Three motor wires run along the top of each arm of a quadcopter, under the propeller, and need a smooth cover over their bare length. Distances are from the motor's axis, heights from the arm's flat top.

- The wires are 2.3 mm thick and lie side by side, 7 mm wide in all, 0.3 mm above the arm.
- A sleeve already covers them as far as 25.7 mm. At 91 mm they have lifted by 0.9 mm and are climbing at 34 degrees into a loop of slack; the cover should end there.
- Over this length the arm is at least 9.2 mm wide, and nothing should overhang it.
- The wires are soldered at both ends before the cover goes on, and it must come off when an arm is changed.
- It carries no load beyond the propeller's air and the odd knock.
- One strip of double-sided tape along the arm's top holds the wires, the sleeve and the cover.
- We need 40,000 a year, as cheaply as possible.

Because the wires are already soldered, the cover can't be a tube threaded over them. It is a channel, open underneath, that is laid on from above and lifts off again. Its two feet are pressed on to the tape, which keeps it on the arm in flight and lets go when it is peeled off. Its section is the same from end to end, so it can be sawn from lengths of PVC profile with no further work.

The outside is 8.8 mm wide, just inside the arm's edges. With 0.6 mm walls that leaves 7.6 mm for 7 mm of wires.

The height comes from the inner end. There the climbing wires reach about 3.8 mm above the arm, and the channel is 3.9 mm high inside, 4.5 mm outside. The two top corners are bevelled by 1.4 mm, which still clears the outer wires. At 65 mm long it runs from just past the sleeve to the start of the loop.

The model, in CadQuery:

```python
"""Wire cover. x = 0 is its inner end, 91 mm from the motor's axis, and x runs toward the motor; z = 0 is the arm's flat top."""

import cadquery as cq

COVER_L = 65
COVER_W = 8.8
COVER_H = 4.5
COVER_WALL = 0.6
COVER_BEVEL = 1.4


def cover_section():
    """Corners (y, z) of the channel, from one foot over the outside and back along the inside."""
    def arch(inset):
        half, top, bevel = COVER_W / 2 - inset, COVER_H - inset, COVER_BEVEL - 0.6 * inset
        return [(half, 0), (half, top - bevel), (half - bevel, top), (bevel - half, top), (-half, top - bevel), (-half, 0)]
    return arch(0) + arch(COVER_WALL)[::-1]


result = cq.Workplane("YZ").polyline(cover_section()).close().extrude(COVER_L)
```
